A motor drive board in a robot's shoulder gives off 15 W, and needs a carrier that leads this heat into the cast housing. Seen from inside the housing and measured from the board's centre, the heat arises in two areas of 20 × 38 mm, at 23 mm left and right. Four housing lugs with M3 threads lie at 60 mm radius, 19° above and below the level on both sides. The board hangs on four M3 standoffs at 52 mm radius, at 45°. One harness, with a plug of 9.8 × 10.5 mm, passes the centre. Another, with cables of 7 and 4.5 mm and a plug of 12.8 × 10.5 mm, passes 17 mm right and 48 mm down. The drives' own leads, up to 6 mm thick, pass too: those of the roll drive, below, 10 to 21 mm left and 46 to 56 mm down, and those of the cross drive, deeper in the housing, 53 to 55 mm up. Both harnesses end in snap-in grips for 15 mm holes. The room is 146 mm across; build 500 a year.

Heat has to cross about 39 mm from the middle of each hot area to its two lugs. Even if the plate, 6 mm thick, were only as wide as two ears (28 mm) all the way, 7.5 W a side would cost under 13 K in aluminium 5052. A flat plate does the whole job, so it is cut by laser, and its holes are drilled in a jig.

Four ears, 14 mm wide, reach the lugs. They are both fixing and heat path, so they keep the plate's full thickness. Four 4.2 mm holes take clinched standoffs.

The centre hole is 15 mm, and the first plug passes it with its 14.4 mm diagonal. The second plug measures 16.6 mm across its corners and can't pass such a hole. That hole is therefore open to a notch in the lower edge through a 7.5 mm slit, and the 7 mm cable is laid in sideways.

The model, in CadQuery:

```python
"""Shoulder heat sink. Carries the board, and leads its heat into the housing through four ears set in thermal paste: 15 W at the shoulder make under 20 K.
The origin is the board's centre, on its face away from this plate; z runs toward the lugs, y up, and the plate lies at z 5.6 to 11.6."""

import math
import cadquery as cq

CLEAR = {2: 2.4, 2.5: 2.9, 3: 3.4, 4: 4.5, 5: 5.5, 6: 6.6, 8: 9}
CLINCH_D = 4.2
BOARD_T = 1.6
SINK_GAP = 4

# the board
half = 50
radius = 60
notch = (26, 39)  # for the cables of the roll drive: half its width, how far below the centre it starts
post = (3, 52)  # thread, radius of their circle
grip = (17, -48)  # where the harness of the roll axis passes the heat sink; that of the cross axis passes its centre
grip_holes = (15, 15)  # for the cross and the roll axis

# the heat sink
sink_t = 6
ears = (60, 19, 14)  # of the heat sink: radius of their screws, angle from the level, width
z_ledge = BOARD_T + SINK_GAP + sink_t
EAR_SCREW = 3


def polar(r, angle):
    return r * math.cos(math.radians(angle)), r * math.sin(math.radians(angle))


def spaced(count, start=0.0):
    return [start + 360 * k / count for k in range(count)]


PILLAR_ANGLES = spaced(4, 45)
EAR_ANGLES = (ears[1], 180 - ears[1], 180 + ears[1], -ears[1])


def base():
    return cq.Workplane("XY", origin=(0, 0, z_ledge - sink_t))


def board_outline():
    """Of a board and its heat sink: the cables of the roll drive pass the notch."""
    opening = base().center(0, -notch[1] - 20).rect(2 * notch[0], 40).extrude(sink_t).edges("|Z").fillet(3)
    return (
        base().circle(radius).extrude(sink_t)
        .intersect(base().rect(2 * half, 2 * half).extrude(sink_t))
        .cut(opening)
    )


def heat_sink_blank():
    """The plugs of the cross axis pass its centre hole; the cables of the roll axis are laid into their hole from the notch."""
    ear_r, _, width = ears
    centre, hole = grip_holes
    eye = hole / 2 + sink_t / 2 + 0.7

    blank = board_outline().cut(base().circle(centre / 2).extrude(sink_t))
    for a in EAR_ANGLES:
        blank = blank.union(base().center(*polar(ear_r - 10, a)).slot2D(20 + width, width, a).extrude(sink_t))

    at_grip = base().center(*grip)
    blank = blank.union(at_grip.circle(eye).extrude(sink_t))
    blank = blank.union(base().center(grip[0] - eye, grip[1]).rect(2 * eye + 2, eye, centered=False).extrude(sink_t))
    blank = blank.cut(base().center(*grip).circle(hole / 2).extrude(sink_t))
    return blank.cut(
        base().center(*grip).transformed(rotate=(0, 0, 225))
        .rect(hole + sink_t, max(hole / 2, 3), centered=(False, True)).extrude(sink_t)
    )


top = cq.Workplane("XY", origin=(0, 0, z_ledge))

result = (
    heat_sink_blank()
    .copyWorkplane(top)
    .pushPoints([polar(ears[0], a) for a in EAR_ANGLES])
    .hole(CLEAR[EAR_SCREW])
    .copyWorkplane(top)
    .pushPoints([polar(post[1], a) for a in PILLAR_ANGLES])
    .hole(CLINCH_D)
)
```
